A cone-shaped cover of 2.6 mm white ABS surrounds the deck of a serving robot, without resting on it. It has no flange, so at each of its four corners a small part has to join it to the deck.

Measured from the fixing screw's axis, at the deck's top face:
- An M4 screw comes up through the deck and stands 5 mm above it.
- The cover's inner wall is about 14 mm outward at deck level, and leans inward by about 30 degrees as it rises.
- The deck ends about 10 mm outward, so a part that reaches the wall overhangs its edge.
- The part is fixed to the deck before the cover is lowered over it.
- A trolley or knee pushes on the cover with up to 100 N at one corner.
- No screw may show outside.
- 800 a year.

With no screw allowed through the cover, the joint to it is glued, and the block is ABS like the cover so that one adhesive suits both. It is sawn from sheet: a straight section needs no mould.

The section is 30 mm long at the foot and 16 high. Its outer end is bevelled to the cover's 30 degrees, with 0.05 mm left for adhesive at the nearest edge. The bevel is flat and the wall curves away from it, so the gap grows to about 0.5 mm; a gap-filling methacrylate adhesive bridges that. At 16 mm wide, the bevel offers about 16 × 18.6 = 298 mm², and 100 N loads the bond with 0.34 MPa.

A 5 mm hole runs through at the screw's axis. A brass M4 insert is melted in from below, because a thread cut in ABS would wear. The foot reaches 16 mm inward of the screw and braces the block when the cover is pushed inward.

The model, in CadQuery:

```python
"""Cone lug."""

import cadquery as cq

CONE_LUG = (30, 16, 16)  # length, width, height
# Radius from the screw, and height; the bevel lies on the cone's wall.
CONE_LUG_SECTION = [(-16.4, 0), (13.6, 0), (4.0, CONE_LUG[2]), (-16.4, CONE_LUG[2])]
LUG_INSERT_D = 5

lug = (
    cq.Workplane("XZ")
    .polyline(CONE_LUG_SECTION)
    .close()
    .extrude(CONE_LUG[1] / 2, both=True)
    .cut(cq.Workplane("XY").circle(LUG_INSERT_D / 2).extrude(CONE_LUG[2]))
)

result = lug
```
